A bench-top robot needs a housing for its controls and sockets, mounted on the outer side of its frame. The frame there is a 20 mm profile with an M5 nut slot at mid-height, 40 mm above the bench. On top go a latching stop switch (16 mm thread, 28 mm deep, with a 1.5 mm key against turning, nut 19 mm across flats) and a 12 mm start switch. Facing outward go an 8 mm supply jack and two 12 mm USB sockets. The fitter must get a socket spanner onto every nut, and wires leave toward the frame. People hit the stop switch with the palm, about 100 N. There is room for 130 mm along the frame and 40 mm outward. Twenty a year, indoors.

The blow decides the shape. The stop switch sits 17 mm out from the frame, so 100 N would lever on the mounting ears. A leg 16 × 4.5 mm runs down the outer wall, level with the switch, and ends 1 mm above the bench. If the box gives by that millimetre, the bench shares the load. Even the whole 100 N on the leg's 72 mm² is only 1.4 MPa.

The body is 90 × 34 × 44 mm with 3 mm walls. It is open underneath, and open toward the frame below a strip that ties the two ends together. A spanner goes straight onto each nut, and the wires leave the same way.

Two ears, 6 mm thick, take one M5 screw each into the frame's slot. Holes for the fittings are 0.4 mm over size, and a notch beside the stop switch takes its key.

I print it in PETG, lid down and open side up. Lid, ears and leg all start on the bed.

CAD program (CadQuery, mm):

```python
"""Stop box. Open underneath and toward the frame, so that a socket spanner goes straight onto each nut. A leg meets the bench when the button is struck; x = 0 is the frame's outer face and z = 0 its slot."""

import cadquery as cq

CLEAR = {2: 2.4, 3: 3.4, 4: 4.5, 5: 5.5}
PROFILE = 20
HALF = PROFILE / 2
FOOT_H = 30
RAIL_Z = FOOT_H + HALF
BOX_L = 90
BOX_W = 34
BOX_TOP = 22
BOX_BOTTOM = -22
BOX_WALL = 3
EAR = 13
EAR_T = 6
LEG_W, LEG_T, LEG_GAP, WINDOW_TOP = 16, 4.5, 1, 7
STOP_AT = 8
STOP_D = 16
JACK_AT = 31
JACK_D = 8
USB_AT = (-9, -30)
USB_D = 12
PANEL_DROP = -4
STOP_KEY = 1.5
START_AT = -19.5
START_D = 12


def block(x, y, top, length, width, height):
    """A block centred on x and y that hangs down from top."""
    return cq.Workplane("XY", origin=(x, y, top)).rect(length, width).extrude(-height)


shell = block(-BOX_W / 2, 0, BOX_TOP, BOX_W, BOX_L, BOX_TOP - BOX_BOTTOM).edges("|Z and <X").fillet(4)
ears = block(-EAR_T / 2, 0, BOX_TOP, EAR_T, BOX_L + 2 * EAR, BOX_TOP + HALF)
cavity = (
    block(-BOX_W / 2, 0, BOX_TOP - BOX_WALL, BOX_W - 2 * BOX_WALL, BOX_L - 2 * BOX_WALL, BOX_TOP - BOX_BOTTOM - BOX_WALL)
    .edges("|Z")
    .fillet(1.6)
)
window = block(0, 0, WINDOW_TOP, 2 * EAR_T, BOX_L - 2 * BOX_WALL, WINDOW_TOP - BOX_BOTTOM)
leg = block(BOX_WALL - LEG_T / 2 - BOX_W, STOP_AT, BOX_TOP, LEG_T, LEG_W, BOX_TOP + RAIL_Z - LEG_GAP)
key = block(-BOX_W / 2, STOP_AT + STOP_D / 2, BOX_TOP, STOP_KEY + 0.4, 2 * STOP_KEY, BOX_WALL)

button_holes = (
    cq.Workplane("XY", origin=(-BOX_W / 2, 0, BOX_TOP))
    .moveTo(0, STOP_AT).circle(STOP_D / 2 + 0.2)
    .moveTo(0, START_AT).circle(START_D / 2 + 0.2)
    .extrude(-BOX_WALL)
)
panel_holes = (
    cq.Workplane("YZ", origin=(-BOX_W, 0, PANEL_DROP))
    .moveTo(JACK_AT, 0).circle(JACK_D / 2 + 0.2)
    .pushPoints([(y, 0) for y in USB_AT]).circle(USB_D / 2 + 0.2)
    .extrude(BOX_WALL)
)
ear_holes = (
    cq.Workplane("YZ")
    .pushPoints([(s * (BOX_L + EAR) / 2, 0) for s in (-1, 1)])
    .circle(CLEAR[5] / 2)
    .extrude(-EAR_T)
)

result = (
    shell.union(ears)
    .cut(cavity)
    .cut(window)
    .union(leg)
    .cut(key)
    .cut(button_holes)
    .cut(panel_holes)
    .cut(ear_holes)
)
```
